The nose of our driverless truck needs a floor. It ties the skirt together below a long scanner slot and carries the front safety scanner's bracket.

Measure from the drive wheel's steering axis. The skirt's inner face is 362 mm ahead and flat to 141 mm each side. Past a bend of 12 mm inner radius it slants back to side walls 406 mm out; the slant and wall lines meet 77 mm ahead, rounded to 322 mm. The slot starts 92 mm above the ground, and the bracket's foot stands at 90 mm. The foot has two M6 screws, 28 mm each side and 200 mm ahead. The scanner's head, 81 mm across at this level, hangs through 285 mm ahead.

The drive sweeps a 160 mm radius about the axis. Each castor sweeps 100 mm about a point 290 mm out and 140 mm behind. Scanner and bracket are light, but the skirt gets knocked. Sixty a year.

Everything here lies in one plane, so one flat plate does the work: 6 mm S235, laser-cut and welded to the skirt all round its front. With its top at 90 mm it stays 2 mm below the slot and out of the scanner's view.

The outline follows the skirt's inner face with 0.2 mm of play, so the plate also sets the shape of the nose in the welding jig.

A cut of 180 mm radius about the steering axis leaves 20 mm round the drive. The rear edge lies 20 mm behind the axis. The castors come no nearer than 140 - 100 = 40 mm, so they also have 20 mm.

The scanner's head gets a 100 mm hole, over 9 mm clear all round. The two bracket holes are drawn at 6 mm, for M6 threads in the plate. They keep 19 mm of metal to the drive's cut-out.

CAD program (CadQuery, mm):

```python
"""Nose floor.

x runs across the truck and -y points ahead; the steering axis is at y = -560. z = 0 is the plate's underside, 84 mm above the ground.
"""

from math import atan2, pi, tan
import cadquery as cq

SKIRT_X, SKIRT_T, SKIRT_BEND, SHOULDER_R = 414, 8, 20, 330
NOSE_Y, NOSE_X, SHOULDER_Y = -930, 150, -640
FLOOR_T = 6
SCANNER_Y = -792
SCANNER_FEET = [(x, SCANNER_Y + 32) for x in (-28, 28)]
STEER_Y = -560

# the plate's corners, inside the skirt
inset = SKIRT_T + 0.2
slant = atan2(SHOULDER_Y - NOSE_Y, SKIRT_X - NOSE_X)
nose_x, nose_y = NOSE_X - inset * tan(slant / 2), NOSE_Y + inset
side_x, shoulder_y = SKIRT_X - inset, SHOULDER_Y + inset * tan((pi / 2 - slant) / 2)

floor = (
    cq.Workplane("XY")
    .polyline([
        (-nose_x, nose_y),
        (nose_x, nose_y),
        (side_x, shoulder_y),
        (side_x, -480),
        (-side_x, -480),
        (-side_x, shoulder_y),
    ])
    .close()
    .extrude(FLOOR_T)
)
floor = (
    floor.edges("|Z")
    .filter(lambda e: abs(e.Center().y - shoulder_y) < 0.1)
    .fillet(SHOULDER_R - inset)
)
floor = (
    floor.edges("|Z")
    .filter(lambda e: abs(e.Center().y - nose_y) < 0.1)
    .fillet(SKIRT_BEND - inset)
)

# straight rear edge at y = -540
rear = cq.Workplane("XY").center(0, -505).rect(2 * SKIRT_X, 70).extrude(FLOOR_T)
# steering, scanner and the scanner's feet
steering = cq.Workplane("XY").center(0, STEER_Y).circle(180).extrude(FLOOR_T)
scanner = cq.Workplane("XY").center(0, SCANNER_Y - 53).circle(50).extrude(FLOOR_T)
feet = cq.Workplane("XY").pushPoints(SCANNER_FEET).circle(3).extrude(FLOOR_T)

result = floor.cut(rear).cut(steering).cut(scanner).cut(feet)
```
